Inside an electrics box, five lead-acid batteries need a space of their own, so that charging gas can't reach the contactors beside and above them. The box's floor and front wall, which meet in a 2 mm bend radius, close two sides, and its rear frame, 185 mm behind the front wall, borders a third: the batteries go in through its 472 mm wide opening, which a slotted panel then covers. The batteries stand 167 mm high, their clamp is 466 mm wide and 176 mm high, and vent slots in the front wall are centred 196 mm above the floor. Three leads leave to the right and one to the left through M20 glands with 26 mm locknuts, and other leads need 60 mm above, under the box's roof at 281 mm. One per machine, 300 a year.

Floor, front and rear exist already, so only a roof and two sides are missing. One sheet of 2 mm DC01, folded to a channel that opens downward, gives all three, with two bends where separate plates would need two more weld seams. It is welded all round, gas-tight.

Inside it is 472 mm wide, 3 mm more than the clamp on each side. The roof's underside is 204 mm above the floor, just over the slots, so little gas is trapped, and 75 mm stay free above for the leads.

The four 20.3 mm gland holes lie high in the sides, above the batteries and 18 mm under the roof. The corners of a 26 mm locknut reach 15 mm up, and the side is flat to 16 mm, where its bend begins. Holes 16 mm under the roof would be 1 mm too high, with only 14 mm of flat above their centres. The nuts still lie 4 mm above the batteries. The three on the right are 34 mm apart, so their nuts clear each other. A 4 mm corner is cut off each side where the box's floor bends up into its front wall. This leaves a gap of up to 2 mm at the bend, which the weld must fill to be gas-tight.

CAD program (CadQuery, mm):

```python
"""Battery bay. Welded in gas-tight all round.

Drawn where it sits in the machine: x = 0 is the middle of the box, with +x to the right as seen from the front,
y = 1065 is the inside of its front wall, and z = 282 the top of its floor.
"""

import cadquery as cq

SHEET = 2
TUBE = 40
FRAME_Z = 260
FRAME_TOP = FRAME_Z + TUBE / 2
BOX_Y = (1063, 1250)
BOX_FLOOR = FRAME_TOP + SHEET
BOX_WALL = BOX_Y[0] + SHEET
BAY_X = 236
BAY_TOP = 486
BAY_GLANDS, BAY_GLAND_Z = {"pack plus": (1, 1194), "pack minus": (1, 1160), "12 V minus": (1, 1126), "12 V plus": (-1, 1230)}, 468  # side and place; the locknuts' corners stay 1 mm below the roof's bends
GLAND_HOLE = 20.3

side, top, bend = BAY_X + SHEET, BAY_TOP + SHEET, 2 * SHEET
depth = BOX_Y[1] - BOX_WALL
base = cq.Workplane("XY", origin=(0, BOX_WALL, BOX_FLOOR))

inside = (
    base.box(2 * BAY_X, depth, BAY_TOP - BOX_FLOOR, centered=(True, False, False))
    .edges("|Y and >Z").fillet(SHEET)
)
bay = (
    base.box(2 * side, depth, top - BOX_FLOOR, centered=(True, False, False))
    .edges("|Y and >Z").fillet(bend)
    .edges("|X and <Y and <Z").chamfer(bend)
    .cut(inside)
)
for s, y in BAY_GLANDS.values():
    bay = bay.cut(
        cq.Workplane("YZ", origin=(s * side, y, BAY_GLAND_Z))
        .circle(GLAND_HOLE / 2)
        .extrude(10, both=True)
    )

result = bay
```
